A long shaft takes the drive from a gearbox behind the robot's elbow to a pinion at the wrist. 400 a year.

Positions count forward from the front face of the gearbox's clamp coupling. The coupling has a 16 mm bore with a keyway for a 5 mm key, and 25 mm of depth is free for us. A lip seal for 20 mm sits at 473 to 477. Two needle bearings without inner rings, also for 20 mm, sit at 477 to 497 and 548.5 to 568.5. The pinion occupies 570 to 588. It has an internal spline of module 0.5 with 32 teeth, and must be removable forward.

The pinion has 19 teeth of module 1.5, and its tooth load is centred at 579. Torque is 31.6 N m rated and 56 N m peak, both ways, at up to 177 rpm. Twist in the shaft shows up at the spray gun, so keep it stiff.

Stiffness sets the middle. At 21 mm diameter the shaft winds up by 0.7° at rated torque; at 16 mm it would be three times that. Bright 42CrMo4 bar needs no turning there, only at its ends.

The rear end is 16 mm, 24 long, with a seat for an 18 mm key. From 466 on, the shaft is 20 mm, hardened and ground, because needles and seal run directly on it. The spline is hobbed at 577 to 587, ahead of a 7 mm relief. A circlip groove on the 14 mm tip holds the pinion.

The relief, 14.7 mm across, is the weakest section. At peak, 4.2 kN of tooth force at 9 mm bends it to 121 MPa and the torque adds 90 MPa of shear, together about 197 MPa. That is low for this steel. The second bearing right behind the pinion keeps the lever short.

The part in build123d (millimetres):

```python
"""Roll shaft."""

import math
from build123d import *

LEAD_IN = 0.5
PLAY = 0.04
WRIST_X = 885
BEARING_WALL_X = (602, 652)
SPUR_FACE = 16
SPUR_Z = (-182, -203, -229)
SHAFT_D, SHAFT_END, SHAFT_TAIL, SHAFT_TIP, SHAFT_NOSE = 21, 16, 24, 14, 22
SPLINE_MODULE, SPLINE_TEETH, SPLINE_RELIEF = 0.5, 32, 7
COUPLING_LENGTH = 50
COUPLING_X = 82
SHAFT_X = COUPLING_X + COUPLING_LENGTH
SHAFT_JOURNAL = BEARING_WALL_X[0] - 4 - SHAFT_X  # from there on it is hardened and ground for its seal and needles
NEEDLE = (20, 26, 20)
KEY = 5
SHAFT_KEY = (5, 18, 3)
CIRCLIPS = {14: (13.4, 19, 1), 40: (37.5, 47, 1.75), 60: (57, 68, 2)}  # DIN 471: groove, outside, thickness


def outline(points, plane=Plane.XY, corner=0.0):
    with BuildSketch(plane) as sketch:
        Polygon(*points, align=None)
        if corner:
            fillet(sketch.vertices(), corner)
    return sketch.sketch


def level(z):
    return Plane.XY.offset(z)


def turned(profile, plane=Plane.XY, mode=Mode.ADD):
    """Revolves a profile of (diameter, z) about the plane's normal."""
    half = outline([(d / 2, z) for d, z in profile], Plane(plane.location * Plane.XZ.location))
    revolve(half, Axis(plane.origin, plane.z_dir), mode=mode)


def key_outline(radius, z, length, width=KEY):
    with BuildSketch(Plane((radius, 0, z), x_dir=(0, 0, 1), z_dir=(1, 0, 0))) as sketch:
        SlotOverall(length, width)
    return sketch.sketch


def key_seat(shaft, z, key):
    _, length, depth = key
    extrude(key_outline(shaft / 2, z, length), -depth, mode=Mode.SUBTRACT)


def flank_angle(module, teeth, radius, backlash):
    """Half the angle that a 20 degree involute tooth takes up at that radius, less its share of the mesh's backlash."""
    pressure, pitch_r = math.radians(20), module * teeth / 2
    roll = math.acos(min(1, pitch_r * math.cos(pressure) / radius))
    return (math.pi - backlash / module) / 2 / teeth + math.tan(pressure) - pressure - math.tan(roll) + roll


def spur_teeth(module, teeth, backlash, plane=Plane.XY):
    pitch_r = module * teeth / 2
    root, tip = pitch_r - 1.25 * module, pitch_r + module
    start = max(root, pitch_r * math.cos(math.radians(20)))

    def point(tooth, side, r):
        angle = 2 * math.pi * tooth / teeth + side * flank_angle(module, teeth, r, backlash)
        return r * math.cos(angle), r * math.sin(angle)

    with BuildSketch(plane) as sketch:
        with BuildLine():
            for k in range(teeth):
                for side in (-1, 1):
                    ThreePointArc(*[point(k, side, r) for r in (start, (start + tip) / 2, tip)])
                    if start > root:
                        Line(point(k, side, root), point(k, side, start))
                ThreePointArc(*[point(k, side, tip) for side in (-1, 0, 1)])
                Line(point(k, 1, root), point(k + 1, -1, root))
        make_face()
    return sketch.sketch


def tip_diameter(module, teeth):
    return module * (teeth + 2)


def spur_cut(module, teeth, backlash, z0, z1):
    with BuildSketch(level(z0)) as gaps:
        Circle(tip_diameter(module, teeth) / 2 + 1)
        add(spur_teeth(module, teeth, backlash), mode=Mode.SUBTRACT)
    extrude(gaps.sketch, z1 - z0, mode=Mode.SUBTRACT)


def groove(shaft, z0):
    """Profile of a circlip's groove, upward from z0."""
    bottom, _, thick = CIRCLIPS[shaft]
    return [(shaft - PLAY, z0), (bottom, z0), (bottom, z0 + thick + 0.1), (shaft - PLAY, z0 + thick + 0.1)]


SPLINE_ROOT, SPLINE_TIP = SPLINE_MODULE * (SPLINE_TEETH - 2.5), tip_diameter(SPLINE_MODULE, SPLINE_TEETH)


def shaft_length(k):
    """Between the shoulders, for the drive of axis 4 + k."""
    return WRIST_X + SPUR_Z[k] - 1 - SHAFT_X


def shaft_profile(k):
    end, track, tip, length = SHAFT_END - 0.01, NEEDLE[0], SHAFT_TIP - PLAY, shaft_length(k)
    start, stop = length + SPLINE_RELIEF, length + SPUR_FACE + 2
    return [(0, -SHAFT_TAIL), (end - 1, -SHAFT_TAIL), (end, LEAD_IN - SHAFT_TAIL), (end, 0), (SHAFT_D - 1, 0), (SHAFT_D, LEAD_IN),
            (SHAFT_D, SHAFT_JOURNAL), (track, SHAFT_JOURNAL), (track, length - LEAD_IN), (track - 1, length),
            (SPLINE_ROOT - 0.05, length), (SPLINE_ROOT - 0.05, start), (SPLINE_TIP, start), (SPLINE_TIP, stop - 1), (tip, stop - 1), *groove(SHAFT_TIP, stop),
            (tip, length + SHAFT_NOSE - LEAD_IN), (tip - 1, length + SHAFT_NOSE), (0, length + SHAFT_NOSE)]


def spline_ends(k):
    return [z for d, z in shaft_profile(k) if d == SPLINE_TIP]


def point(frame, x=0.0, y=0.0, z=0.0):
    return list((frame * Pos(x, y, z)).position)


k = 0

with BuildPart() as shaft:
    turned(shaft_profile(k))
    key_seat(SHAFT_END, -SHAFT_TAIL / 2, SHAFT_KEY)
    spur_cut(SPLINE_MODULE, SPLINE_TEETH, 0, *spline_ends(k))

result = shaft.part
```
